Join a hydraulic pump to its electric motor, shafts in line and horizontal, with the coupling enclosed between them. 300 a year.

**Motor:** IEC 132 B5 flange, 300 mm across, spigot 230, four 14.5 mm holes on a 265 circle, at 45° to the vertical; M12 screws reach 16 mm past the flange. Its shaft stands out 80 mm.

**Pump:** SAE A flange, spigot 82.55 x 6 mm, two holes 106.4 mm apart, one above the other; M10 screws reach 18 mm past the flange. Its shaft stands out 36 mm beyond the spigot.

**Coupling:** 65 mm across, two hubs 35 mm long with 20 mm between them. The motor's hub ends flush with its shaft.

A tank wall lies beside the set, 152 mm from the axis. Peak torque is 108 N·m, and the pump weighs 6 kg. The fitter wants to see the coupling without dismantling anything; a 45 mm push-in grille must then keep fingers out. Its two clips, above and below, catch 11 mm behind its disc.

Length comes first: 80 mm of motor shaft, 20 mm between the hubs, 35 mm of pump hub, the pump's 6 mm spigot and 1 mm to spare make 142 mm between the flange faces.

The shape is a hollow bell with a wide flange at one end, which suits a sand casting in A356 at this volume. Torque and weight would allow a thinner wall. It is about 16 mm and grows toward the motor's flange, so that metal from the risers there can feed the pump's end as it freezes.

Both spigot seats are turned in one chucking, which keeps the shafts in line. The motor's flange is 16 mm thick and the pump's end 18 mm, so the screws engage fully in threads in the casting. The sight hole is 45 mm, with a ledge on which the grille stops.

CAD program (CadQuery, mm):

```python
"""Bell housing. Its origin is on the motor's flange face; x points into the motor, y to the tank wall and z up. The wall, 16 thick and growing toward the flange, feeds the pump's end as the casting freezes."""

import cadquery as cq

DRILL_POINT = 0.3  # of 118 degrees, in diameters
PLATE_BREAK = 0.5
BELL_L = 142
SIGHT_D = 45
SIGHT_X = -68
SIGHT_SEAT = -84.5
SIGHT_LEDGE = 2
B5_CIRCLE = 265
B5_SPIGOT = 230
SAE_A_CIRCLE = 106.4


def outline(corners):
    """A sketch through corners (radius, place along the axis) or (radius, place, fillet), with the axis along x."""
    points = [(c[1], c[0]) for c in corners]
    sketch = cq.Sketch().polygon([*points, points[0]])
    for r, x, radius in (c for c in corners if len(c) == 3):
        sketch = sketch.reset().vertices(cq.selectors.NearestToPointSelector((x, r, 0))).fillet(radius)
    return sketch.reset()


inside = [(70, 18 - BELL_L, 5), (71, -100, 10), (75.5, -90, 10), (80, -5)]
profile = outline(
    [(B5_SPIGOT / 2, 0), (150 - PLATE_BREAK, 0), (150, -PLATE_BREAK), (150, PLATE_BREAK - 16), (150 - PLATE_BREAK, -16), (97, -16, 8), (91, -95),
     (87, -98, 3), (85, -BELL_L, 4), (41.3, -BELL_L), (41.3, 18 - BELL_L), *inside, (B5_SPIGOT / 2, -5)]
)
bell = cq.Workplane("XY").placeSketch(profile).revolve(360, (0, 0, 0), (1, 0, 0))

# IEC 132 B5 bell
flange_holes = cq.Workplane("YZ").polarArray(B5_CIRCLE / 2, 45, 360, 4).circle(12 / 2).extrude(-16)

# SAE A mount
pump_holes = (
    cq.Workplane("YZ", origin=(-BELL_L, 0, 0))
    .pushPoints([(0, SAE_A_CIRCLE / 2), (0, -SAE_A_CIRCLE / 2)])
    .circle(10 / 2)
    .extrude(18)
)

# Sight hole, with the drill's cone left on its ledge
sight_r = SIGHT_D / 2
sight = (
    cq.Workplane("XY", origin=(SIGHT_X, 0, 0))
    .polyline([
        (0, -100),
        (sight_r, -100),
        (sight_r, SIGHT_SEAT),
        (sight_r - SIGHT_LEDGE, SIGHT_SEAT + 2 * DRILL_POINT * SIGHT_LEDGE),
        (sight_r - SIGHT_LEDGE, -60),
        (0, -60),
    ])
    .close()
    .revolve(360, (0, 0, 0), (0, 1, 0))
)

result = bell.cut(flange_holes).cut(pump_holes).cut(sight)
```
